At 3,000 rpm, this part carries three swinging blades under a robotic mower. Heights count upward from the blades' underside. A hub of 32 mm diameter offers its face at 8.5 mm, a 12 mm spigot below that and three M4 threads at 11 mm radius. The blades, 35 x 18 x 0.6 mm, hang on M4 shoulder screws at 72 mm radius, evenly spaced. They reach 27.6 mm beyond the pivot and 7.4 mm behind it, and must be able to swing right round. Each blade with its screw pulls outward with 40 N. The motor gives up to 0.4 Nm. A guard leaves a radius of 106 mm and a height of 14 mm. Stones, wet grass and clippings are everyday conditions. 20,000 a year.

Its own spin hardly loads the disc: hoop stress at the rim is about 1 MPa. Stones and the pull of the blades matter more, so it is moulded in PA6 with 30% glass, which is tough and light.

The underside is smooth and lies 1 mm above the datum, so that the blades turn freely beneath it. With a radius of 88 mm it covers a blade that has swung fully back, yet lets the cutting end out.

The middle rises by 5 mm to meet the hub. The hollow below takes the hub screws' 4 mm heads, which would otherwise stand in the grass.

A 2.5 mm wall is stiffened on top by six radial ribs and a raised edge. Three of the ribs pass through bosses of 10.4 mm, which have 5 mm holes for brass threaded inserts, as the blade screws are undone often. The bosses end at 11 mm, 3 mm under the guard.

The part in CadQuery (millimetres):

```python
"""Cutting disc."""

import cadquery as cq

WALL = 2.5
M4_CLEAR = 4.5
BLADES = 3
BLADE_PIVOT = 72
DISC_R, DISC_Z, DISC_CROWN, HUB_SCREW_R = 88, 1, 6, 11
CUTTER_HUB_Z = 8.5
BLADE_ANGLE = 90

top = DISC_Z + WALL

disc = (
    cq.Workplane("XZ")
    .polyline([
        (6.1, DISC_CROWN),
        (19, DISC_CROWN),
        (34, DISC_Z),
        (DISC_R - 1, DISC_Z),
        (DISC_R, DISC_Z + 1),
        (DISC_R - 0.15, DISC_Z + 7),
        (DISC_R - 2.2, DISC_Z + 7),
        (DISC_R - 2.4, top),
        (34.5, top),
        (19.5, CUTTER_HUB_Z),
        (6.15, CUTTER_HUB_Z),
    ])
    .close()
    .revolve(360, (0, 0, 0), (0, 1, 0))
)

ribs = (
    cq.Workplane("XY", origin=(0, 0, top - 0.5))
    .polarArray(58.8, BLADE_ANGLE, 360, 2 * BLADES)
    .rect(55, 1.8)
    .extrude(DISC_Z + 6 - (top - 0.5), taper=1)
)

pegs = (
    cq.Workplane("XY", origin=(0, 0, top - 0.5))
    .polarArray(BLADE_PIVOT, BLADE_ANGLE, 360, BLADES)
    .circle(10.4 / 2)
    .extrude(DISC_Z + 10 - (top - 0.5), taper=1)
)

blade_bores = (
    cq.Workplane("XY")
    .polarArray(BLADE_PIVOT, BLADE_ANGLE, 360, BLADES)
    .circle(5 / 2)
    .extrude(DISC_Z + 8)
)

hub_screws = (
    cq.Workplane("XY")
    .polarArray(HUB_SCREW_R, BLADE_ANGLE + 60, 360, BLADES)
    .circle(M4_CLEAR / 2)
    .extrude(10)
)

result = disc.union(ribs).union(pegs).cut(blade_bores).cut(hub_screws)
```
